- Floor of a welding cart: carries a 40 kg machine, 360 x 420 mm on plan, and joins the castors to the side panels. The machine is lifted in level at the front and must not roll out.
- Datum: x from the centre, y forward from the side panels' rear faces, z up from the floor's underside.
- Side panels stand inside, 484 mm over their outer faces, and reach y 432. Their M6 nuts: at the sides y 32, 220 and 408, z 22; at the rear x ±230, z 14 and 28.
- Castors: M10 stems at x ±210, y 28 and 472. A 2 mm doubler is welded below the floor at each, reaching 24 mm outward and 46 inward from the stem.
- A 10 mm door sill puts about 21 N m on one stem.
- Damp workshop, grinding dust. 2,000 a year.

The sill decides the steel. Even with the doublers I estimate 200 to 220 MPa round a stem, which leaves S235 hardly any margin, so this is 2 mm S355 with 3 mm inside bend radii.

It is a pan, laser-cut and folded, because a drawing die is hard to pay for at 2,000 a year. The corners are TIG-welded and dressed, which ties the walls together. Side and rear walls are 38 mm high, enough to take the panels' screws. The front wall is only 28, so the machine is lifted less, yet 26 mm still stands above the floor to stop it. Its top turns in by 14 mm, which stiffens the long edge and gives the machine a rounded bend to slide over.

Side screw holes are 7 mm. The rear ones are 7.5, as more bends lie between them and their nuts. Two 8 mm holes let water out. Powder goes on after all welding.

The model, in CadQuery:

```python
"""Base."""

import cadquery as cq

T_HEAVY = 2  # sheet thickness
WELD_GAP = 0.25  # root gap of the corner welds
SCREW_HOLE, WIDE_HOLE = 7, 7.5  # clearance for M6; where several bends lie between hole and nut
CASTOR_INSET = 32
STEM_HOLE = 10.5
BASE_D, BASE_H, BASE_FRONT_H, BASE_LIP, BASE_CHAMFER = 504, 38, 28, 14, 28
BASE_R = 1.5 * T_HEAVY  # inside radius of its bends, as S355 needs
BASE_SIDE_SCREWS, BASE_SIDE_SCREW_Z = (32, 220, 408), 22
BASE_REAR_SCREWS = (14, 28)  # the lower one is raised clear of the bend
DRAIN_D, DRAIN_X, DRAIN_Y = 8, 143, 81
WIDTH = 484  # over the side panels
HALF = WIDTH / 2
FLANGE_SCREW = 12
SIDES = (-1, 1)
ON_FLOOR = (True, True, False)
CASTORS = [(s * (HALF - CASTOR_INSET), y) for y in (CASTOR_INSET - 2 * T_HEAVY, BASE_D - CASTOR_INSET) for s in SIDES]


t, front = T_HEAVY, BASE_D - T_HEAVY
knee = BASE_FRONT_H - BASE_R - t
middle, reach = BASE_D / 2 - t, BASE_R + t

# A folded pan with welded corners. Its rear wall stands just behind y = 0.
room = (
    cq.Workplane("XY", origin=(0, middle, t))
    .box(WIDTH, BASE_D - 2 * t, BASE_D, centered=ON_FLOOR)
    .faces("<Z").edges().fillet(BASE_R)
)
base = (
    cq.Workplane("YZ", origin=(-HALF - t, 0, 0))
    .polyline([(-t, 0), (front, 0), (front, BASE_FRONT_H), (front - BASE_CHAMFER, BASE_H), (-t, BASE_H)])
    .close()
    .extrude(WIDTH + 2 * t)
    .faces("<Z").edges().fillet(reach)
    .cut(room)
)

# the TIG weld fills each corner's notch and seam and is dressed flush; like all weld metal it is not drawn
notches = (
    cq.Workplane("XY", origin=(0, middle, 0))
    .rarray(2 * (HALF + t), BASE_D, 2, 2)
    .box(2 * reach, 2 * reach, 2 * reach)
)
seams = (
    cq.Workplane("XY", origin=(0, middle, reach))
    .rarray(WIDTH - WELD_GAP, 1, 2, 1)
    .box(WELD_GAP, BASE_D, BASE_D, centered=ON_FLOOR)
)
base = base.cut(notches).cut(seams)

# the front wall turns in as a lip
base = base.cut(cq.Workplane("XY", origin=(0, front, knee)).box(WIDTH, 2 * t, BASE_H, centered=ON_FLOOR))
lip = (
    cq.Workplane("YZ", origin=(-HALF + WELD_GAP, 0, 0))
    .moveTo(front - BASE_LIP, BASE_FRONT_H - t)
    .lineTo(front - reach, BASE_FRONT_H - t)
    .tangentArcPoint((front - t, knee), relative=False)
    .lineTo(front - t, knee - t)
    .lineTo(front, knee - t)
    .lineTo(front, knee)
    .tangentArcPoint((front - reach, BASE_FRONT_H), relative=False)
    .lineTo(front - BASE_LIP, BASE_FRONT_H)
    .close()
    .extrude(WIDTH - 2 * WELD_GAP)
)
base = base.union(lip)

stem_holes = cq.Workplane("XY").pushPoints(CASTORS).circle(STEM_HOLE / 2).extrude(t)
drains = cq.Workplane("XY").pushPoints([(s * DRAIN_X, DRAIN_Y) for s in SIDES]).circle(DRAIN_D / 2).extrude(t)
side_holes = (
    cq.Workplane("YZ", origin=(-HALF - 2 * t, 0, 0))
    .pushPoints([(y, BASE_SIDE_SCREW_Z) for y in BASE_SIDE_SCREWS])
    .circle(SCREW_HOLE / 2)
    .extrude(WIDTH + 4 * t)
)
rear_holes = (
    cq.Workplane("XZ")
    .pushPoints([(s * (HALF - FLANGE_SCREW), z) for s in SIDES for z in BASE_REAR_SCREWS])
    .circle(WIDE_HOLE / 2)
    .extrude(t)
)

result = base.cut(stem_holes).cut(drains).cut(side_holes).cut(rear_holes)
```
